On top of an air cylinder's piston, one piece has to clamp the piston to its rod, soften the end of the return stroke and take the push of a separate 35 mm rod that bears on it, up to 15.4 kN. That rod's end face is 33 mm across inside its lead-in, and has two 5 mm pin holes of its own on a 22 mm circle. From the piston's top face, the M20 x 1.5 stud reaches 22 mm, the lowest 2 mm of it a thread relief, and the push rod's end stands at 26.5 mm when the piston is home; there the piece lies in a 48 mm pocket, whose lip seal for a 45 mm plunger touches about 4 mm above the piston and should trap air for the last 22 mm. The air may be damp, and 120 pieces a year are needed.

Making the cushion plunger serve as the piston's nut saves a separate fastener in the pocket. The outside is 45 mm for the seal, and the 26.5 mm height meets the push rod. With the lip about 4 mm above the piston, this gives the 22 mm of cushioning.

The sealing surface must stay round and smooth, so there are no spanner flats. Two 5 mm holes in the top face take a pin spanner instead. The top edge tapers from 45 to 43 mm over 2 mm, which opens the lip gently on every return.

The M20 thread runs right through, and the stud fills 20 mm of it. Around the thread and the pin holes of both parts, roughly 480 mm² is left under the push rod: 15,400 / 480 = 32 MPa.

I turn it from 303 stainless bar. It cuts cleanly to the finish a lip needs and stands damp air without plating, which would have to be kept out of the thread.

The part in OpenSCAD (millimetres):

```openscad
// Cushion nut.

$fn = 96;

EDGE = 0.5;
STUD_M = 20;
CUSHION_D = 45;
CUSHION_H = 26.5;
PIN_HOLE_D = 5;
PIN_HOLE_H = 6;
PIN_HOLE_CIRCLE = 32;

eps = 0.01;

module cushion() {
    rotate_extrude()
        polygon([
            [0, 0],
            [CUSHION_D / 2 - EDGE, 0],
            [CUSHION_D / 2, EDGE],
            [CUSHION_D / 2, CUSHION_H - 2],
            [CUSHION_D / 2 - 1, CUSHION_H],
            [0, CUSHION_H]
        ]);
}

difference() {
    cushion();
    translate([0, 0, -eps])
        cylinder(d = STUD_M, h = CUSHION_H + 2 * eps);
    for (a = [0, 180])  // for a pin spanner
        rotate([0, 0, a])
            translate([PIN_HOLE_CIRCLE / 2, 0, CUSHION_H - PIN_HOLE_H])
                cylinder(d = PIN_HOLE_D, h = PIN_HOLE_H + eps);
}
```
